Where a spraying drone's arm folds, two 4.2 mm power leads and a 2.2 mm signal lead leave a sawn carbon tube and bend through 115° each time; this part keeps them off sharp edges. Measured from the sawn end of the tube (30 mm outside, 27 mm inside), the hinge around it has a shoulder 1.5 mm ahead, then a 25 mm bore that ends 4.7 mm ahead. A 14.6 mm plug must pass through, and 3,600 are needed a year.

Leads that flex over an edge soon lose their insulation, so what matters is a smooth mouth. I mould the bush in unfilled PA6, which is tough and slides well, and has no glass to scrape the leads.

The bore is 20 mm at its throat, which lets the plug through, and opens in rounded steps to 23.9 mm at the mouth. The mouth stands 4.6 mm ahead of the tube, just inside the hinge's end, so it covers both the sawn carbon and the hinge's bore.

A flange 1.5 mm thick fills the space between shoulder and tube end and fixes the bush lengthwise. Behind it a 7 mm skirt, 26.9 mm across, is bonded inside the tube. The bore widens again to 24.1 mm at the back, so two plain cores meet at the throat and release.

A row of plain cones alone wouldn't make the bore smooth: its rim at the mouth would turn 41° at a bare corner and its back rim 81°, and the leads would rub on both. So all the bore's corners, at both ends and between, are rounded to a 1 mm radius.

The model, in FreeCAD:

```python
"""Tube bush. Its bell mouth keeps the leads off the tube's sawn end and the hinge's edges; z = 0 lies on that end, and z points into the tube, so the mouth lies at negative z"""

import math

import FreeCAD as App
import Part
from FreeCAD import Vector

TUBE_D, TUBE_WALL = 30, 1.5
TUBE_SEAT = 3.5
BUSH_FLANGE = 1.5


def turned(profile, corners=0, radius=0):
    """Revolves an outline of (diameter, height) about the z axis; so many of its innermost corners are rounded to the radius."""
    points = [Vector(d / 2, 0, z) for d, z in profile]
    innermost = sorted(range(len(points)), key=lambda i: points[i].x)[:corners]
    starts, ends, arcs = list(points), list(points), {}
    for i in innermost:
        corner = points[i]
        back = (points[i - 1] - corner).normalize()
        ahead = (points[(i + 1) % len(points)] - corner).normalize()
        half = back.getAngle(ahead) / 2
        starts[i] = corner + back * (radius / math.tan(half))
        ends[i] = corner + ahead * (radius / math.tan(half))
        middle = corner + (back + ahead).normalize() * (radius / math.sin(half) - radius)
        arcs[i] = Part.Arc(starts[i], middle, ends[i]).toShape()

    edges = []
    for i in range(len(points)):
        edges.append(Part.LineSegment(ends[i - 1], starts[i]).toShape())
        if i in arcs:
            edges.append(arcs[i])
    outline = Part.Face(Part.Wire(edges))
    return outline.revolve(Vector(0, 0, 0), Vector(0, 0, 1), 360)


SEAT_BORE, BUSH_BORE, BUSH_L = 25, 20, 7
BORE_CORNERS, BORE_ROUND = 5, 1  # every corner that the leads can touch

inner, mouth = TUBE_D - 2 * TUBE_WALL - 0.1, 0.4 - TUBE_SEAT - BUSH_FLANGE
bush = turned([(BUSH_BORE, mouth + 4), (BUSH_BORE + 0.6, mouth + 2), (BUSH_BORE + 1.8, mouth + 0.6), (BUSH_BORE + 3.2, mouth), (SEAT_BORE - 0.3, mouth), (SEAT_BORE - 0.2, -BUSH_FLANGE), (TUBE_D - 0.2, -BUSH_FLANGE),
               (TUBE_D - 0.2, 0), (inner, 0), (inner - 0.15, BUSH_L - 0.6), (inner - 1.2, BUSH_L), (BUSH_BORE + 2.4, BUSH_L)], corners=BORE_CORNERS, radius=BORE_ROUND)

result = bush
Part.show(result)
```
